Please draw the pad that stores oil for a high-speed bearing. It lies in a cup of 31 mm bore. The space from the cup's floor to the fixed nut above is 12 mm high; a wick 2 mm thick lies in the middle of it, with one of these pads under it and one over it. Both must stay pressed against the wick so that oil passes across, and must come out with the cup when it is pulled down. A cone spins through the centre at 60,000 rpm, about 10 mm across at the most within the cup, and these pads must not touch it. Together the two should hold most of 4 ml of oil for about two years. With two in each pump, we need 4,000 a year.

Wool-like felt holds oil in its pores and gives it up to whatever touches it, so the part is a plain ring cut from sheet with a steel-rule die.

Each felt has 5 mm of height. I make it 6 thick, so 1 mm of squeeze keeps it against the wick even as it settles. The outside is 31.6 in a 31 bore: that grip brings it out with the cup.

The 16 mm hole leaves about 3 mm round the spinning cone, for loose fibres and for oil that drains back. The remaining ring is 7.8 mm wide, stout enough to cut and handle cleanly. Two of them fill about 5.5 cm³ when pressed, so they can hold most of the 4 ml if some 60% of that is pores, which is to be tested.

The part in build123d (millimetres):

```python
"""Oil felt."""

from build123d import *

CUP_BORE_R = 15.5
FELT_T = 6
FELT_BORE_R = 8


def profile(*points):
    """A closed (radius, height) outline, to be revolved about Z."""
    return Face(Wire.make_polygon([(r, 0, z) for r, z in points]))


def band(r0, r1, z0, z1):
    return profile((r0, z0), (r1, z0), (r1, z1), (r0, z1))


FELT_R = CUP_BORE_R + 0.3  # the felts grip in the cup, and come out with it
r0 = FELT_BORE_R
r1 = FELT_R
h = FELT_T

with BuildPart() as ring:
    revolve(band(r0, r1, 0, h))

result = ring.part
```
